Holds the ball of a hose swivel in its socket while water pushes it out. Distances are along the axis from the ball's centre, positive towards the hose.

- Socket: M104 × 2 outside thread from −18 to 0, end face at 0, and behind the thread a plain neck of 101 mm diameter back to −28.
- A plastic seat ring, 98 mm outside and 19.5 mm long, starts at 0 and bears the 90 mm ball. Its position must be fixed by metal, not by how hard the nut is pulled.
- The ball's neck, 60 mm thick, swings 22° in every direction.
- Thrust at 16 bar: 10.2 kN.
- Must not shake loose, wherever its thread comes tight.
- Wet, dragged through debris. 200 a year.

The nut is a ring with an inward lip, so I turn it from 6061-T6 tube and hard anodise it.

Its step at 0 comes up against the socket's end face. That fixes the 19.5 mm deep pocket for the seat ring, however hard the nut is tightened. The thread runs from −27 to −4 and engages over 14 mm, or seven turns.

The lip is 5.5 mm thick. Thrust shears it with 10,200 / (π × 98 × 5.5) = 6 MPa. Its mouth is 87 mm wide: at 22° the neck's edge reaches 25 × tan 22° + 30 / cos 22° = 42.5 mm from the axis, which leaves 1 mm. Outside, 114 mm gives a 5 mm wall over the thread, and the front tapers to 102 mm.

Two M5 lock screws, a quarter turn apart, sit at −21. There they press on the plain neck behind the thread, so they hold at any angle and spoil no thread.

The model, in OpenSCAD:

```openscad
// Swivel nut.

$fn = 192;
eps = 0.01;

BALL_THREAD = 104;
BALL_SEAT_D = 98;
BALL_SEAT = 19.5;
NUT_D = 114;
NUT_MOUTH = 87;
NUT_START = -27;
NUT_END = 25;
NUT_SCREW_Z = -21;
NUT_SCREW_ANGLES = [0, 90];

// Revolves a half section of corners [diameter, z] about the z axis.
module turned(corners) {
    rotate_extrude()
        polygon([for (c = corners) [c[0] / 2, c[1]]]);
}

// A plain hole that goes into a round of this width at this angle and height.
module drilled(width, angle, z, diameter, depth) {
    rotate([0, 0, angle])
        translate([width / 2 - depth, 0, z])
            rotate([0, 90, 0])
                cylinder(d = diameter, h = depth + eps);
}

module swivel_nut() {
    chamfer = 1;
    inside = [
        [NUT_MOUTH, BALL_SEAT],
        [BALL_SEAT_D, BALL_SEAT],
        [BALL_SEAT_D, 0],
        [BALL_THREAD + 0.6, 0],
        [BALL_THREAD + 0.6, -4],
        [BALL_THREAD, -4]
    ];
    outside = [
        [BALL_THREAD, NUT_START],
        [NUT_D - 2 * chamfer, NUT_START],
        [NUT_D, NUT_START + chamfer],
        [NUT_D, 13],
        [102, NUT_END],
        [NUT_MOUTH, NUT_END]
    ];

    difference() {
        turned(concat(outside, inside));
        for (angle = NUT_SCREW_ANGLES)
            drilled(NUT_D, angle, NUT_SCREW_Z, 5, 8);
    }
}

swivel_nut();
```
